A mower's control panel needs a soft, watertight skin with four keys, which also seals round the stop button while that moves. Datum: the button's axis at the panel's bed, x rearward, z up, mm.
- The bed reaches from x −40.7 to 67.7 and y ±39.7, corners about 12.
- Keys are pressed through 11 mm holes at (24, ±23.5) and (43, ±23.5), and must be found by touch.
- Light pipes of 3 mm come up at (29, ±8) and (43, 0), flush at z 1.
- A rain sensor's well, x −45 to −29 and y ±10, stays open.
- The button is 42 across. Its rim, from radius 18.3 to 21, has its underside at z 1 and goes down 5. It sits in a well of radius 25 with its floor at z −5.4, which must stay dry.
- Outdoors, hosed down. 4,000 a year.

Keys and a moving seal in one skin call for rubber. I press it in chloroprene, which stands weather, as a mat 1 mm thick that bends into the 11 mm holes under a finger. A ring 0.6 mm high and 16 across marks each key.

The button's seal is the hard part, since flat rubber would have to stretch over 5 mm of travel. So the mat dips into a fold 0.7 mm thick, 2.5 mm below the bed, between button and well. Its wall is about 7 mm long, while the straight distance with the button down is √(2.9² + 5²) = 5.8 mm, so the fold rolls and does not stretch. Inside it, a flat ring is bonded under the button's rim and travels with it.

The outline leaves about 0.3 mm to the bed. The mat is glued to the bed, all round each hole and the button's well, so that water which gets in at its edge stops there. The light pipes get holes of 3.2, and the rain well is cut clear. Water can pass the 0.1 mm round each pipe, so the pipes are glued into the panel's own holes.

The model, in CadQuery:

```python
"""Keypad. The brief's datum, the button's axis at the bed, lies at (STOP_X, 0, DECK) here."""

import cadquery as cq

POD = [(-204, -42, 14), (-91, -42, 14), (-91, 42, 14), (-204, 42, 14)]
DECK = 216
STOP_X = -161
STOP_R = 21
STOP_RIM = 18.3
WELL_R = 25.2
FOLD_LOW, FOLD_T = 213.5, 0.7  # the keypad's rolling fold seals round the button
KEYS = [(x, y) for x in (-137, -118) for y in (-23.5, 23.5)]  # off, on and start, and two for the programme
KEY_D = 16
LAMPS = [(-132, -8), (-132, 8), (-118, 0)]
RAIN_WELL = [(-206, -10, 3), (-190, -10, 3), (-190, 10, 3), (-206, 10, 3)]


def grown(plan, grow=0):
    """The plan, grown all round, as a plate on the deck with its corners rounded."""
    return (
        cq.Workplane("XY", origin=(0, 0, DECK))
        .polyline([(x, y) for x, y, _ in plan])
        .close()
        .offset2D(grow, "intersection")
        .extrude(1)
        .edges("|Z")
        .fillet(plan[0][2] + grow)
    )


inner, outer = STOP_R + 0.1, WELL_R - 0.5

key = (
    cq.Workplane("XZ")
    .polyline([(KEY_D / 2 - 1.8, 0), (KEY_D / 2, 0), (KEY_D / 2 - 0.6, 0.6), (KEY_D / 2 - 1.8, 0.6)])
    .close()
    .revolve(360, (0, 0), (0, 1))
)

# the fold, and the ring that is bonded under the button's rim
fold = (
    cq.Workplane("XZ", origin=(STOP_X, 0, 0))
    .polyline([
        (STOP_RIM, DECK),
        (inner - 0.1, DECK),
        (inner, FOLD_LOW),
        (outer, FOLD_LOW),
        (outer + 0.1, DECK),
        (outer + 0.1, DECK + 1),
        (outer - FOLD_T + 0.1, DECK + 1),
        (outer - FOLD_T, FOLD_LOW + FOLD_T),
        (inner + FOLD_T, FOLD_LOW + FOLD_T),
        (inner + FOLD_T - 0.1, DECK + 1),
        (STOP_RIM, DECK + 1),
    ])
    .close()
    .revolve(360, (0, 0), (0, 1))
    .edges("%CIRCLE")
    .edges(">>Z[1]")
    .fillet(0.8)
    .edges("%CIRCLE")
    .edges("<Z")
    .fillet(1.5)
)

keypad = grown(POD, -2.6)
for x, y in KEYS:
    keypad = keypad.union(key.translate((x, y, DECK + 1)))
keypad = keypad.cut(grown(RAIN_WELL, 0.3))
for places, d in (([(STOP_X, 0)], 2 * outer - FOLD_T), (LAMPS, 3.2)):
    keypad = keypad.cut(cq.Workplane("XY", origin=(0, 0, DECK)).pushPoints(places).circle(d / 2).extrude(1))

result = keypad.union(fold)
```
